- Fairs the hub of a three-blade propeller that turns at 2,400 rpm.
- Datum: the propeller's axis and the blades' plane.
- The blades stand 120° apart; their round shanks are 56 in diameter and change pitch. The spinner must come off with the blades in place.
- The hub is 130 in diameter and begins 42 ahead of the blades' plane; a pitch motor of 70 reaches 112 ahead. Blade sockets, 72 in diameter, end 96 from the axis.
- A round plate, 266 in diameter and 9.5 thick, carries the spinner. Its front face lies 88 behind the blades' plane.
- The cowling follows 25 behind that face.
- Rain and grit at flying speed. 48 a year.

A round shell at 48 a year suits spinning over a mandrel. Deep drawing would need several costly stages for the same cone. I take 5052, 1.21 mm thick. H32 sheet is likely to crack on so deep a shape, so the shell is spun from soft O sheet, and the spinning hardens it to about H32. At 2,400 rpm the rim moves at 34 m/s. A whole ring would carry only ρv² = 3 MPa, but the blades' slots cut this one. Its own mass pulls the sheet outward with 0.027 MPa, and the 37 mm from a screw to the nearest slot bend like a cantilever, at up to 0.027 × 37² / 2 ÷ (1.21² / 6) = 76 MPa. That is under half of the 160 MPa that H32 bears before it yields.

The profile is a chain of tangent arcs from a tip of 20 mm radius to a cylinder 269 mm across, 355 mm long in all. It passes the blade sockets with about 10 mm to spare.

Three slots, 66 mm wide, leave 5 mm on each side of a shank. They are open at the rear, so the spinner slides off forward past the blades. That leaves three separate tongues at the back, and each is held to the plate's rim by two screws through 4.5 mm holes. The six holes are evenly spaced and clear of the slots.

The model, in build123d:

```python
"""Spinner."""

import math
from build123d import *

SKIN = 1.21
LUG = 9.53
PROP_X = 3465
BLADES = 3
SHANK_D = 56
BACKPLATE_X = 3553
SPINNER_X = 3212
SPINNER_L, SPINNER = 355, ((20, 38), (300, 24), (1180, 11.5), (130, 0))  # arcs from the tip: radius, and the slope at which each ends
SPINNER_SLOT = SHANK_D + 10
SPINNER_SCREWS = 6


def sin(degrees):
    return math.sin(math.radians(degrees))


def cos(degrees):
    return math.cos(math.radians(degrees))


def spread(a, b, count):
    """count even steps from a to b, with both ends."""
    return [a + (b - a) * k / count for k in range(count + 1)]


def strips(form):
    """The sections of a skin as faces."""
    return [Face(Wire([*outer, Edge.make_line(outer[-1] @ 1, inner[-1] @ 1), *inner[::-1], Edge.make_line(inner[0] @ 0, outer[0] @ 0)])) for outer, inner in form]


def pierce(seats, diameter, reach=8):
    """Holes square to a skin, in the part that is being built."""
    if seats:
        add([Solid.make_cylinder(diameter / 2, 2 * reach, s.offset(-reach)) for s in seats], mode=Mode.SUBTRACT)


def belt(plane, *circles):
    """The outline that a belt makes round circles given as u, v, radius, counter-clockwise."""
    spot = lambda c, a: plane.from_local_coords((c[0] + c[2] * math.cos(a), c[1] + c[2] * math.sin(a)))
    pairs = list(zip(circles, circles[1:] + circles[:1]))
    angles = [math.atan2(b[1] - a[1], b[0] - a[0]) - math.acos((a[2] - b[2]) / math.dist(a[:2], b[:2])) for a, b in pairs]
    edges = []
    for (a, b), before, after in zip(pairs, angles[-1:] + angles, angles):
        if a[2]:
            edges.append(Edge.make_three_point_arc(spot(a, before), spot(a, before + (after - before) % math.tau / 2), spot(a, after)))
        edges.append(Edge.make_line(spot(a, after), spot(b, after)))
    return Face(Wire(edges))


def spinner_line(inset=0.0):
    """The spinner's profile as edges in the XZ plane, z from the tip."""
    edges, at, slope = [], Vector(), 90
    outward = lambda a: Vector(cos(a), 0, -sin(a))
    for radius, end in SPINNER:
        centre = at - outward(slope) * radius
        edges.append(Edge.make_three_point_arc(*(centre + outward(a) * (radius - inset) for a in spread(slope, end, 2))))
        at, slope = centre + outward(end) * radius, end
    return [*edges, Edge.make_line(edges[-1] @ 1, (at.X - inset, 0, SPINNER_L))]


SPINNER_R = (spinner_line()[-1] @ 1).X
BACKPLATE_Z = BACKPLATE_X - SPINNER_X  # in the propeller's frame, whose z points aft from the spinner's tip
BACKPLATE_R = round(SPINNER_R - SKIN - 0.1, 1)
SPINNER_SCREW_ANGLES = [30 + k * 360 / SPINNER_SCREWS for k in range(SPINNER_SCREWS)]
BLADE_ANGLES = [k * 360 / BLADES for k in range(BLADES)]


def radial(angle, z, radius=0.0):
    return Plane((radius * cos(angle), radius * sin(angle), z), x_dir=(0, 0, 1), z_dir=(cos(angle), sin(angle), 0))


with BuildPart() as cone:
    revolve(strips([(spinner_line(), spinner_line(SKIN))]), Axis.Z)
    for angle in BLADE_ANGLES:
        extrude(belt(radial(angle, PROP_X - SPINNER_X, 60), (0, 0, SPINNER_SLOT / 2), (150, 0, SPINNER_SLOT / 2)), 100, dir=radial(angle, 0).z_dir, mode=Mode.SUBTRACT)
    pierce([radial(a, BACKPLATE_Z + LUG / 2, BACKPLATE_R) for a in SPINNER_SCREW_ANGLES], 4.5)

result = cone.part
```
